- Job: the upright of a short H-shaped bearer that extends a gantry machine's rail by 600 mm.
- Datum: top face of the lower flange. The upper flange's underside lies 168 mm above it. Both flanges are 600 mm long and 220 mm wide; the upper one is 16 mm thick.
- A rail 107 mm high stands on the upper flange, over the web.
- Two stiffeners, 100 mm wide and 8 mm thick, stand against one face, 200 mm either side of the middle, and reach both flanges.
- The track's end plate stands against one end of web and flanges.
- Loads: a wheel presses down with 3 kN. In a jam, a guide roller pushes sideways with 3.4 kN, 286 mm above the datum.
- Workshop air with dust and slag.
- 120 a year.

The sideways push settles what this plate can't do alone. It gives 3,400 x 0.286 = 970 N m at the foot. A 6 mm plate 600 mm long has a section modulus of 3,600 mm³, so it would reach 270 MPa, above the yield of S235. The two stiffeners therefore take that load, and the web only has to carry the wheel.

From the rail's top the wheel load spreads at about 45° over 2 x (107 + 16) = 246 mm, which leaves 2 MPa in 6 mm of steel.

So the piece is a plain S235 rectangle, 600 x 168 x 6 mm, laser-cut. It has no holes, and its straight edges fit both flanges for fillet welds. It is painted after welding.

CAD program (build123d, mm):

```python
"""Tail web."""

from build123d import *

TAIL_L = 600  # it bears the rear wheels while the torches cut the table's far end; the pinions stay off it
BEARER_H = 196
FLANGE_T = 12
TOP_FLANGE_T = 16
WEB_T = 6
WEB_H = BEARER_H - FLANGE_T - TOP_FLANGE_T


def both(half):
    return (-half, half)


def block(x, y, z, mode=Mode.ADD):
    """A box between two values on each axis."""
    with Locations((sum(x) / 2, sum(y) / 2, sum(z) / 2)):
        Box(abs(x[1] - x[0]), abs(y[1] - y[0]), abs(z[1] - z[0]), mode=mode)


x = WEB_T
y = TAIL_L
z = WEB_H

with BuildPart() as bar:
    block(both(x / 2), both(y / 2), (0, z))

result = bar.part
```
